- Joins a brushless motor to a gearbox and encloses the shaft clamp between them.
- Datum: gearbox face, z = 0. The motor face is at z = 21 mm.
- Gearbox end: 61 mm round, with a 44 mm nose 2 mm high, four M3 threads at 45° on a 52 mm circle, and a hole for a 3 mm dowel at 22.5° on that circle.
- Motor end: 60 mm square, with a 38.1 mm pilot 2 mm high. Its four M4 screws come from behind, at 45° on a 70 mm circle.
- The two shafts must line up within about 0.03 mm.
- The clamp sweeps 35 mm. Its M5 socket screw lies across the axis, 10 mm to one side, at z = 7. A 4 mm key must reach it from outside; afterwards the opening must be closed to IP54.
- The motor must come off with hand tools.
- Everything fits in a 75 mm square. 3,000 a year.

The motor screws need corners and the gearbox end is round, so the part is sawn from 65 mm square 6061 bar, milled to 62 mm square and turned to a 45° cone. The cone starts at 61 mm and runs out into the corners. The M4 holes stop about 2 mm short of it. Turning needs no tooling.

The 44 mm recess and the 38.1 mm bore are the two registers that line up the shafts. Both are bored to H7 in one chucking. The bore runs through and clears the clamp by about 1.5 mm.

These fits miss the 0.03 mm. H7 lets each bore be 0.025 mm over size, and the nose and the pilot are 0.010 to 0.035 mm under. Each register then has up to 0.060 mm of play and can shift by half of that, so the two together can put the shafts 0.06 mm out of line. Both bores must be held to H6, and the nose and the pilot to h5: at most 0.016 + 0.011 = 0.027 mm of play in each, and 0.027 mm between the shafts.

The M3 screws enter from the motor side, in 4 mm deep counterbores, so the motor covers their heads. An M8 threaded port stands over the clamp screw: the key passes through, and a sunk set screw with thread sealant closes it. Its 9 mm mouth just fits on the flat beside the cone.

A notch in the rear edge, 6 mm wide and 2.5 mm deep, takes a blade to lever the motor out of its register.

The model, in CadQuery:

```python
"""Adapter."""

import math
import cadquery as cq

LEAD = 0.5  # lead-in of the motor's bore
EDGE = 0.2  # broken edge
TIGHT = 0.02  # interference of the dowel
PITCH = {3: 0.5, 4: 0.7, 5: 0.8, 8: 1.25}  # ISO metric coarse
TAP_DRILL = {3: 2.5, 4: 3.3, 5: 4.2, 8: 6.8}
CLEAR = {3: 3.4, 4: 4.5, 5: 5.5}  # ISO 273, medium
M3_SINK_D = 6  # counterbore of the hidden M3 heads
DOWEL_D = 3
DOWEL_IN = 5
SQUARE, CORNER_D, BARREL_D = 62, 83, 61
ADAPTER_L = 21
PORT_THREAD, PORT_MOUTH, PORT_OFFSET, PORT_Z = 8, 9, 10, 7  # over the clamp screw
PORT_DEEP = 13.5
PRY_W, PRY_DEEP, PRY_OFFSET, PRY_REACH = 6, 2.5, -14, 6  # notch to lever the motor off
NOSE_D, NOSE_H = 44, 2  # the gearbox's nose
SPIGOT_GAP = 0.3
REAR_PCD, REAR_DOWEL_AT = 52, 22.5  # M3 screws and dowel at the gearbox end
REAR_SINK = 4
MOTOR_THREAD = 9.5
MOTOR_PCD = 70
MOTOR_PILOT_D = 38.1


def polar(radius, angle):
    return radius * math.cos(math.radians(angle)), radius * math.sin(math.radians(angle))


def circle_of(pcd, count, start=0):
    return [polar(pcd / 2, start + k * 360 / count) for k in range(count)]


def drill_depth(thread, depth):
    return depth + 3.5 * PITCH[thread]


def tapped(thread, depth):
    """The sizes of a blind tapped hole, as cboreHole takes them."""
    return TAP_DRILL[thread], thread, depth, drill_depth(thread, depth)


ADAPTER_HOLES = circle_of(REAR_PCD, 4, 45)
MOTOR_HOLES = circle_of(MOTOR_PCD, 4, 45)
REAR_DOWEL = [polar(REAR_PCD / 2, REAR_DOWEL_AT)]
ADAPTER_OUTSIDE = [
    (BARREL_D, 0),
    (CORNER_D, (CORNER_D - BARREL_D) / 2),
    (CORNER_D, ADAPTER_L - EDGE),
    (CORNER_D - 2 * EDGE, ADAPTER_L),
]
NOSE_END = NOSE_H + SPIGOT_GAP
ADAPTER_BORE = [
    (NOSE_D + 2 * 0.3, 0),
    (NOSE_D, 0.3),
    (NOSE_D, NOSE_END),
    (MOTOR_PILOT_D + 2 * LEAD, NOSE_END),
    (MOTOR_PILOT_D, NOSE_END + LEAD),
    (MOTOR_PILOT_D, ADAPTER_L - LEAD),
    (MOTOR_PILOT_D + 2 * LEAD, ADAPTER_L),
]

rear = cq.Workplane("XY")
front = cq.Workplane("XY", origin=(0, 0, ADAPTER_L))
port = cq.Workplane("ZX", origin=(PORT_OFFSET, SQUARE / 2, PORT_Z))

adapter = (
    cq.Workplane("XZ")
    .polyline([(d / 2, z) for d, z in ADAPTER_OUTSIDE + ADAPTER_BORE[::-1]])
    .close()
    .revolve(360, (0, 0), (0, 1))
    .intersect(cq.Workplane("XY").box(SQUARE, SQUARE, 4 * ADAPTER_L))
)
adapter = (
    adapter.copyWorkplane(front)
    .pushPoints(ADAPTER_HOLES)
    .cboreHole(CLEAR[3], M3_SINK_D, REAR_SINK)
    .copyWorkplane(front)
    .pushPoints(MOTOR_HOLES)
    .cboreHole(*tapped(4, MOTOR_THREAD))
    .copyWorkplane(rear)
    .pushPoints(REAR_DOWEL)
    .circle((DOWEL_D - TIGHT) / 2)
    .cutBlind(DOWEL_IN)
    .copyWorkplane(port)
    .hole(TAP_DRILL[PORT_THREAD], SQUARE / 2 - PORT_OFFSET)
    .copyWorkplane(port)
    .cskHole(PORT_THREAD, PORT_MOUTH, 90, PORT_DEEP)
    .copyWorkplane(front)
    .pushPoints([(PRY_OFFSET, SQUARE / 2)])
    .slot2D(2 * PRY_REACH, PRY_W, 90)
    .cutBlind(-PRY_DEEP)
)

result = adapter
```
